Each of a lifter's two equipment boxes, 262 mm wide and 276 mm high inside with 2 mm steel walls, needs a carrier for its electrics against the back wall, and one design should serve both. It goes in through the open front, which a 20 mm strip for the lid's screws along each side narrows to 222 mm. From its centre, two M8 screws 95 mm above and below pass through carrier and wall into the machine's column; one box holds a traction controller on M5 screws at 70 mm to each side and 20 mm up, which must shed heat, and a fuse holder on M5 at 55 mm to each side and 62 mm down. The other holds a 190 x 160 mm circuit board on M3 stand-offs at 0 and 90 mm to each side, 75 mm up and down, with two more at 90 mm to each side and 9 mm up; the machine shakes, and 120 are needed a year.

Two things ask for a thick plate of aluminium: threads and heat. The box wall is 2 mm steel, too thin to tap. In 8 mm of 5052 an M5 screw finds 1.6 diameters of thread, with no nuts to hold behind the wall. The same thickness spreads the controller's heat towards the column.

The plate is 210 x 220 mm, so it goes in through the open front with room round it for cables. Its corners are rounded to 6 mm. Every plate has all the holes for both boxes; the M3 and M5 ones, too small to laser-cut well in 8 mm, are drilled and tapped. The unused ones do no harm, and there is only one part to stock.

The two 9 mm holes take the M8 screws, which clamp plate, box wall and column together, so the plate also backs up the thin wall where the box hangs. It stays unpainted, for contact.

The part in build123d (millimetres):

```python
"""Mounting panel."""

from build123d import *

CLEAR = {3: 3.2, 5: 5.5, 6: 6.6, 8: 9, 10: 11, 12: 13, 16: 17, 20: 22}  # ISO 273 clearance holes
SIDES = (1, -1)
BOX_SCREWS = [(0, s * 95) for s in SIDES]
PANEL_T, UPPER_Z, LOWER_Z = 8, 20, -62
BOARD_HOLES = [(x, s * 75) for x in (-90, 0, 90) for s in SIDES] + [(s * 90, 9) for s in SIDES]
CONTROLLER_HOLES = [(s * 70, 0) for s in SIDES]
SMALL_UNIT_HOLES = [(s * 55, 0) for s in SIDES]


def shifted(points, *origins):
    return [(x + a, y + b) for a, b in origins for x, y in points]


def holes(d, points, plane=Plane.XY):
    with Locations(*[plane.location * Pos(*p) for p in points]):
        Hole(d / 2)


with BuildPart() as part:
    with BuildSketch():
        RectangleRounded(210, 220, 6)
    extrude(amount=PANEL_T)
    holes(CLEAR[8], BOX_SCREWS)
    holes(5, shifted(CONTROLLER_HOLES, (0, UPPER_Z)) + shifted(SMALL_UNIT_HOLES, (0, LOWER_Z)))  # M5
    holes(3, BOARD_HOLES)  # M3

result = part.part
```
